An underwater vehicle's tether ends in an oil-filled box at the stern, and the box needs something to stand on between two frame beams.

Datum: the middle of the joint between the box's shell and its aft lid, at floor level. The beams' inner faces are 200 mm to each side, and the floor must be level with their tops. The lid's outer face is 32 mm aft of the joint, and the back plate ends 325 mm forward of it. The shell is 360 mm wide and reaches 300 mm forward. Its underside has M12 threads 40 and 260 mm from the datum, 161 mm to each side. Filled, it weighs about 80 kg. The tether leaves 160 mm above the floor and can pull aft with the vehicle's whole 8.5 kN. Sea water, 20 a year.

The tether decides this plate. 8.5 kN acting 160 mm up tips the box with 1.36 kN m. Across bolts 220 mm apart, that lifts each forward bolt with 3.1 kN. The bolts stand 39 mm from the beams, so the plate bends there by 121 N m over a width of some 90 mm. At 12 mm thick that gives 56 MPa. At 8 mm it would be 126, above what 6061-T6 holds beside a weld.

So it is a 12 mm plate, 300 × 400 mm, which just fills the gap and is welded along both beams. It is cut by laser with its four 13.5 mm holes, and screws come up through them into the box. A window of 160 × 180 mm in the middle, clear of the bolts, saves weight and lets water drain. Its corners have 30 mm radii, so no crack starts there.

CAD program (CadQuery, mm):

```python
"""Termination floor.

x runs aft and y to starboard, as in the vehicle; z runs up from the plate's underside. The brief's datum is at (3160, 0, 12).
"""

import cadquery as cq

CLEAR = {3: 3.4, 4: 4.5, 5: 5.5, 6: 6.6, 8: 9, 10: 11, 12: 13.5, 16: 17.5, 20: 22}
BEAM = 80
SPINE_Y = 240
STAND_T = 12
TANK_L = 300
TERMINATION_X = 3160
TANK_FEET = [(x, y) for x in (40, 260) for y in (-161, 161)]  # under the side walls

window = (
    cq.Workplane("XY", origin=(TERMINATION_X - 150, 0, 0))
    .rect(160, 180)
    .extrude(STAND_T)
    .edges("|Z")
    .fillet(30)
)

plate = (
    cq.Workplane("XY", origin=(TERMINATION_X - TANK_L / 2, 0, 0))
    .rect(TANK_L, 2 * SPINE_Y - BEAM)
    .extrude(STAND_T)
    .edges("|Z")
    .fillet(10)
    .faces(">Z")
    .workplane(origin=(TERMINATION_X, 0, STAND_T))
    .pushPoints([(-x, y) for x, y in TANK_FEET])
    .hole(CLEAR[12])
    .cut(window)
)

result = plate
```
